This piece closes the top of a breaker pole, carries the vacuum interrupter and leads 1,250 A from it to the contact arm. We need 900 a year.

Origin: the pole's axis at the housing's top. The housing offers four M12 threads at 112 × 192 mm. The interrupter's stem ends level with its top, 55 mm across, with an M16 thread in the centre; closed contacts push it up with 3.3 kN.

The arm, a tube 50/38 mm, points rearward, 45 mm up. Its end lies 100 mm behind the axis and must be centred. An M16 tie rod inside reaches 22 mm further in and pulls with 50 kN.

An insulating cap rests on this part at 80 mm height, with two M8 screws 20 mm either side of centre and 56 mm back, reaching 13.4 mm down. Its inside is 187 × 247 mm and 120 mm high. Warm air rises from the housing and must get through. Live at 40.5 kV, indoors.

There is room here for a large section, so aluminium can do copper's work: the part weighs about 2 kg instead of 7. It is milled from a block in three set-ups and silvered for its joints.

A 140 × 220 × 15 mm plate spans the housing. The contact force bends it by 3,300 × 192 / 4 / 4,590 mm³ = 34 MPa at the centre hole. Its rims are rounded to 4 mm, since sharp live edges raise the field. The top edges of the block and the fins are just as live, and left square they would raise it too, so they are rounded to 2 mm. That leaves the cap a flat seat on the block, and each 6 mm fin a flat 2 mm wide.

On it stands a block 70 mm wide, up to the cap's seat at 80 mm. Even a plate strip only as wide as the block, 70 × 15 mm, carries just 1.2 A/mm². A recess 50.2 mm across and 3 mm deep centres the arm. The tie rod grips 22 mm of thread, and 50,000 / (0.87 × π × 16 × 22) = 52 MPa in shear suits 6061-T6.

Four 20 mm vents let the warm air through. Four fins, 40 mm high with 14 mm gaps, give it surface to cool.

The part in OpenSCAD (millimetres):

```openscad
// Upper terminal.

$fn = 96;

eps = 0.01;

CLEAR_12 = 13.5;
CLEAR_16 = 17.5;
BLIND_16 = 29;  // depth of a blind tapped hole: its screw ends three pitches short of it
POLE_Y = 370;
POLE_BODY = [150, 230, 25];
POLE_WALL = 12;
HOUSING_TOP = 1475;
POLE_BOLTS = grid(112, 192);
ARM_Z = [1120, 1520];
ARM_ROOT = POLE_Y + POLE_BODY[1] / 2 - POLE_WALL;
ARM_D = 50;
ARM_SEAT_D = ARM_D + 0.2;
ARM_SEAT = 3;
HEAD_EDGE_R = 4;
TOP_EDGE_R = 2;  // on the block and the fins, which are just as live
TERMINAL_T = 15;
UPPER_TOP = 1555;
CAP_FIXINGS = [[-20, 56], [20, 56]];
FIN_TOP = 55;

face = ARM_ROOT - POLE_Y;
high = UPPER_TOP - HOUSING_TOP;
arm = ARM_Z[1] - HOUSING_TOP;

function grid(du, dv) = [for (i = [-1, 1], j = [-1, 1]) [i * du / 2, j * dv / 2]];

function arc(r, centre, from, to, steps) =
    [for (i = [0 : steps])
        let (a = from + (to - from) * i / steps)
        centre + r * [cos(a), sin(a)]];

// Stands on the plate, with its foot sunk in it and its top edge rounded.
module block(u0, u1, v0, v1, top, r) {
    foot = TERMINAL_T / 2;
    translate([(u0 + u1) / 2, (v0 + v1) / 2, foot])
        plate(u1 - u0, v1 - v0, top - foot, r, TOP_EDGE_R);
}

module discs(d, centres) {
    for (at = centres)
        translate(at) circle(d = d);
}

// Extrudes a sketch between two heights.
module pad(start, end) {
    translate([0, 0, start]) linear_extrude(end - start) children();
}

// Plate with rounded corners and rounded top and bottom edges.
module plate(w, h, t, r, edge_r) {
    profile = concat(
        [[0, 0]],
        arc(edge_r, [r - edge_r, edge_r], -90, 0, 8),
        arc(edge_r, [r - edge_r, t - edge_r], 0, 90, 8),
        [[0, t]]
    );
    hull()
        for (at = grid(w - 2 * r, h - 2 * r))
            translate(at) rotate_extrude($fn = 48) polygon(profile);
}

// Hole along Y, centred on the arm.
module arm_bore(d, start, end) {
    translate([0, start, arm]) rotate([-90, 0, 0]) cylinder(d = d, h = end - start);
}

difference() {
    union() {
        plate(140, 220, TERMINAL_T, 14, HEAD_EDGE_R);
        block(-35, 35, 40, face, high, 4);
        for (x = [-30, -10, 10, 30])
            block(x - 3, x + 3, -100, -25, FIN_TOP, 2);  // cooling fins
    }
    pad(-eps, TERMINAL_T + eps) {
        discs(CLEAR_12, POLE_BOLTS);
        discs(20, grid(104, 100));  // vents
        discs(CLEAR_16, [[0, 0]]);
    }
    arm_bore(ARM_SEAT_D, face - ARM_SEAT, face + eps);
    arm_bore(16, face - ARM_SEAT - BLIND_16, face + eps);
    pad(high - 18, high + eps) discs(8, CAP_FIXINGS);
}
```
